- Between a small hovercraft's two air wells the hull narrows to a strip 9.6 mm wide and 12 mm deep, made of three bonded 4 mm foam decks. This part must at least double the strip's bending stiffness along the hull.
- Datum: top face of the upper deck, on the centre line; y aft, narrowest point at y = 3.
- The upper deck may be cut through along the centre line.
- Propeller tips turn 6.8 mm either side of the centre line, just above the deck.
- A camera pocket ends at y = -21.5 and a battery cell begins at y = 15.5.
- Handling load: the cell is pressed in by hand with about 10 N.
- 3,000 a year, for dry rooms.

Height stiffens a strip far more than width, so the rib is a flat piece stood on edge. It is die-cut from the decks' own 4 mm EVA foam.

It rises 8.5 mm above the deck in the middle, at y = 0, and 8.2 mm at the narrowest point. Taken with the 9.6 x 12 strip, that lifts the second moment of area there from 1,380 to about 4,150 mm⁴, some three times. The gain depends on the glue, so a tab 4 mm deep runs the full 22 mm length and fills a slot through the upper deck.

The 4 mm thickness leaves 2.8 mm of deck on each side of the slot and 4.8 mm to the propeller tips. The top falls in an arc to 3 mm at the ends, and the aft end stops 4.5 mm short of the cell. The corners have a 0.5 mm radius.

CAD program (CadQuery, mm):

```python
"""Bridge rib. Lies flat: x along the hull, y up from the top deck."""

import cadquery as cq

FOAM = 4  # thickness of the decks and the rib
TIP_R = 0.5  # pointed corners
RIB_L, RIB_END_H, RIB_H = 22, 3, 8.5

rib = (
    cq.Workplane("XY")
    .moveTo(-RIB_L / 2, RIB_END_H)
    .lineTo(-RIB_L / 2, -FOAM)
    .lineTo(RIB_L / 2, -FOAM)
    .lineTo(RIB_L / 2, RIB_END_H)
    .threePointArc((0, RIB_H), (-RIB_L / 2, RIB_END_H))
    .close()
    .extrude(FOAM)
    .edges("|Z")
    .fillet(TIP_R)
)

result = rib
```
